The cover protects the control board on a small robot's back, also when it falls backward. Measure outward from the frame's back face, and up from the hip axes. Plugs on the board stand 22.1 mm out, and their leads need 7.3 mm more; the cover may reach 37 mm. M2 threads wait in two lugs, 74.9 mm up, 5.5 mm out and 31 mm either side of the middle, and in the frame, 15.5 mm up and 14.5 mm left. A front cover meets this one over the shoulders, 7.5 mm ahead of the face. Sockets open downward from 21 mm right to 10 mm left. A switch lever, 12 mm left and 30 mm up, ends 28.6 mm out; fingers must reach it, but a fall must not. Leads enter at the neck within 16 mm of the middle, at both sides 55 to 67 mm up, and from below, 18 to 42 mm either side. Yearly need: 3,000.

A deep shell with many openings, 3,000 times a year, suits a moulding in ABS, which is tough enough for knocks. The fall itself is to be tested.

The leads set the depth: 22.1 + 7.3 = 29.4 mm. The inside of the back wall lies 30.5 mm out and the wall is 2 mm thick, so the cover ends at 32.5 mm.

Every opening for leads and sockets is a notch in the rim. The core forms them as the mould opens, and the cover goes on after the leads are plugged in. The switch has a finger notch 15 mm wide, open below and 10 mm deep, in which the lever ends 3.9 mm short of the back face.

The top wall runs forward as a wing over each shoulder to the front cover. The two upper screws go down through the top, with their heads sunk 0.8 mm, and two slides form those holes. The third goes through an ear 1.5 mm thick below the rim.

The model, in CadQuery:

```python
"""Back cover.

x points to the robot's left, y to its back, and z up from the hip axes. The frame's back face lies at y = 24.5.
"""

import math
import cadquery as cq

DRAFT = 0.6  # of moulded walls
HORN_FACE = 23.5
CLEARANCE = 2.3
SHEET = 1
FLANGE = HORN_FACE + SHEET
FRAME_TOP = 75
BACK_SCREWS = [(-31, 30), (31, 30)]
EAR_SCREWS = [(14.5, 15.5)]  # the back cover's lower fixing, across from the battery's plug
COVER_WALL, COVER_HALF, COVER_SEAM, NECK_HALF = 2, 47, 17, 16
BACK_Y, BACK_BOTTOM, BACK_BROW = 57, 19, 66  # 8.4 of room over the plugs, of which the leads take 7.3
COVER_BLEND, FIELD_SINK = 1.2, 0.4  # the covers' edges, and the sunk field in the middle of each
BACK_FIELD = [(22, 41), (22, 58), (NECK_HALF, BACK_BROW - 1), (NECK_HALF, BACK_BROW + 4)]
FINGER_X, FINGER_TOP, FINGER_DEPTH = (4, 19), 46, 10  # the notch over the switch
COVER_WELL = (4.4, 0.8)
COVER_TOP = FRAME_TOP + COVER_WALL
SLOPE = math.tan(math.radians(DRAFT))


def facets(planes, inset=0):
    """The solid behind planes (a point, the outward normal), each moved in by inset."""
    solid = cq.Workplane("XY").box(400, 400, 400)
    for point, normal in planes:
        outside = (
            cq.Workplane(cq.Plane(origin=point, normal=normal))
            .workplane(offset=-inset)
            .rect(1200, 1200)
            .extrude(1000)
        )
        solid = solid.cut(outside)
    return solid


def through(a, b, c, inside):
    """The plane through three points that faces away from a point inside."""
    a, b, c, inside = (cq.Vector(*p) for p in (a, b, c, inside))
    normal = (b - a).cross(c - a).normalized()
    if normal.dot(a - inside) < 0:
        normal = normal * -1
    return a.toTuple(), normal.toTuple()


def both_sides(*planes):
    return [((s * p[0], p[1], p[2]), (s * n[0], n[1], n[2])) for p, n in planes for s in (-1, 1)]


def back_planes():
    inside, y = (0, 35, 50), FLANGE
    return [
        ((0, y, COVER_TOP), (0, SLOPE, 1)),
        ((0, BACK_Y, 0), (0, 1, 0)),
        through((0, BACK_Y - 8, COVER_TOP), (1, BACK_Y - 8, COVER_TOP), (0, BACK_Y, BACK_BROW), inside),
        through((0, y, BACK_BOTTOM), (1, y, BACK_BOTTOM), (0, BACK_Y, BACK_BOTTOM + 3), inside),
        *both_sides(
            through((COVER_HALF, y, COVER_TOP), (33, y, BACK_BOTTOM), (COVER_HALF - 2, BACK_Y, COVER_TOP), inside),
            through((40, BACK_Y, 72), (28, BACK_Y, 22), (COVER_HALF - 2, BACK_Y - 7, 72), inside),
        ),
    ]


def shoulder_wings():
    """The top wall of the cover runs on over each shoulder to the seam."""
    edge = COVER_HALF - 0.6
    section = (
        cq.Sketch()
        .polygon([
            (NECK_HALF, FRAME_TOP),
            (edge, FRAME_TOP),
            (edge, COVER_TOP),
            (NECK_HALF, COVER_TOP),
            (NECK_HALF, FRAME_TOP),
        ])
        .vertices(">X and >Y")
        .fillet(COVER_BLEND)
    )
    return (
        cq.Workplane("XZ", origin=(0, FLANGE, 0))
        .placeSketch(section)
        .extrude(FLANGE - COVER_SEAM - 0.15, taper=DRAFT)
        .mirror("YZ", union=True)
    )


def notch(x0, x1, z0, z1, depth):
    section = cq.Sketch().rect(z1 - z0, x1 - x0).vertices().fillet(1.5)
    return (
        cq.Workplane("ZX", origin=((x0 + x1) / 2, FLANGE, (z0 + z1) / 2))
        .placeSketch(section)
        .extrude(depth, taper=3)
    )


def back_notches():
    """In the rim, for the neck, for the plugs of charger, serial cable and battery, and for the leads of arms and legs."""
    return [
        notch(-NECK_HALF, NECK_HALF, 70, 82, 15),
        notch(-10.3, 10.3, 14, 26, 15),
        notch(-21, -6.5, 13, 27, 20),
        notch(36, 52, 55, 67, 11),
        notch(-52, -36, 55, 67, 11),
        notch(18, 42, 14, 31, 14),
        notch(-42, -18, 14, 31, 14),
    ]


def make_back_cover():
    cover = facets(back_planes() + [((0, FLANGE, 0), (0, -1, 0))])
    cover = cover.edges("not <Y").fillet(COVER_BLEND)

    corners = BACK_FIELD + [(-x, z) for x, z in reversed(BACK_FIELD)]
    field = cq.Sketch().polygon(corners + corners[:1]).vertices("not >Y").fillet(3)
    cover = cover.cut(
        cq.Workplane("XZ", origin=(0, BACK_Y, 0)).placeSketch(field).extrude(FIELD_SINK, taper=10)
    )

    cover = cover.cut(facets(back_planes(), COVER_WALL))
    for tool in back_notches():
        cover = cover.cut(tool)

    x0, x1 = FINGER_X
    z0, z1 = BACK_BOTTOM - 5, FINGER_TOP
    finger = cq.Sketch().rect(x1 - x0, z1 - z0).vertices().fillet(2)
    cover = cover.cut(
        cq.Workplane("XZ", origin=((x0 + x1) / 2, BACK_Y, (z0 + z1) / 2))
        .placeSketch(finger)
        .extrude(FINGER_DEPTH, taper=3)
    )

    cover = cover.union(shoulder_wings())

    for x, z in EAR_SCREWS:
        ear = (
            cq.Workplane("XZ", origin=(0, FLANGE, 0))
            .moveTo(x - 3.2, BACK_BOTTOM + 1)
            .lineTo(x - 3.2, z)
            .threePointArc((x, z - 3.2), (x + 3.2, z))
            .lineTo(x + 3.2, BACK_BOTTOM + 1)
            .close()
            .extrude(-1.5)
        )
        hole = cq.Workplane("XZ", origin=(x, FLANGE, z)).circle(CLEARANCE / 2).extrude(-1.5)
        cover = cover.union(ear).cut(hole)

    screw_holes = (
        cq.Workplane("XY", origin=(0, 0, FRAME_TOP - 0.5))
        .pushPoints(BACK_SCREWS)
        .circle(CLEARANCE / 2)
        .extrude(COVER_WALL + 0.5)
    )
    wells = (
        cq.Workplane("XY", origin=(0, 0, COVER_TOP - COVER_WELL[1]))
        .pushPoints(BACK_SCREWS)
        .circle(COVER_WELL[0] / 2)
        .extrude(COVER_WELL[1] + 10)
    )
    return cover.cut(screw_holes).cut(wells)


result = make_back_cover()
```
